Please design the piston of a double-acting air cylinder that drives a valve stem. The datum is the face towards the stem.

The bore is 40 mm, honed. Seal it with a 35.5 x 2.5 mm O-ring and guide it with a slit PTFE band, 37 mm inside and 3.8 mm wide. The stem's shoulder bears on the datum face, with a contact edge 10.9 mm across. Behind it comes a journal, 8.95 mm across and 9 mm long, then M8 thread, ending 24 mm from the datum. An M8 lock nut 9.2 mm high clamps the piston at 5 N m. An 8.5 x 1.5 mm O-ring seals the journal.

Air at 7 bar acts on either side: 880 N pushing the stem, 800 N pulling it. At the end of its 14 mm stroke the back meets a rubber ring 27 mm outside and 20 mm inside. Bakes reach 120 °C. 2,000 a year.

The nut must clamp the piston and not the end of the journal, so the piston has to be longer than 9 mm. At 12 mm it is, and the stem still projects 12 mm for the 9.2 mm nut.

It is turned from 6061 bar. The outside is 39.6 mm, 0.2 mm clear of the bore all round, so the PTFE band carries side load and metal stays off metal. The band sits at the back in a groove 4 mm wide; the O-ring sits at the front in one 3.15 mm wide, squeezed 12% for low drag. The journal's ring has its own groove inside the 9 mm bore.

The stem's shoulder is the tightest spot, with only 29 mm² of contact. At 5 N m the nut pulls about 3.1 kN, or 108 MPa; 880 N of air thrust adds 30 MPa. The alloy yields near 270 MPa.

CAD program (CadQuery, mm):

```python
"""Piston."""

import cadquery as cq

EDGE = 0.3
DISC_D = 82
JOURNAL_D = 9
BORE = 40
THIN_GROOVE_W = 2
THIN_GROOVE_DEEP = 1.15
GROOVE_W = 3.15
GROOVE_DEEP = 2.2
PISTON_D = 39.6
PISTON_T = 12
LAND = 1.6
BAND_BORE = 37
BAND_W = 4


def disc(d, z, length):
    """A round step on the z axis, from z over a signed length."""
    return cq.Workplane("XY", origin=(0, 0, z)).circle(d / 2).extrude(length)


def groove(root_d, z, width):
    """A groove all round the outside, from z over a signed width."""
    return (
        cq.Workplane("XY", origin=(0, 0, z))
        .circle(DISC_D / 2)
        .circle(root_d / 2)
        .extrude(width)
    )


piston = (
    disc(PISTON_D, 0, -PISTON_T)
    .edges("%CIRCLE")
    .chamfer(EDGE)
    .cut(groove(BORE - 2 * GROOVE_DEEP, -LAND, -GROOVE_W))
    .cut(groove(BAND_BORE, LAND - PISTON_T, BAND_W))
    .cut(disc(JOURNAL_D, 0, -PISTON_T))
    .cut(disc(JOURNAL_D + 2 * THIN_GROOVE_DEEP, -PISTON_T / 2, THIN_GROOVE_W))
)

result = piston
```
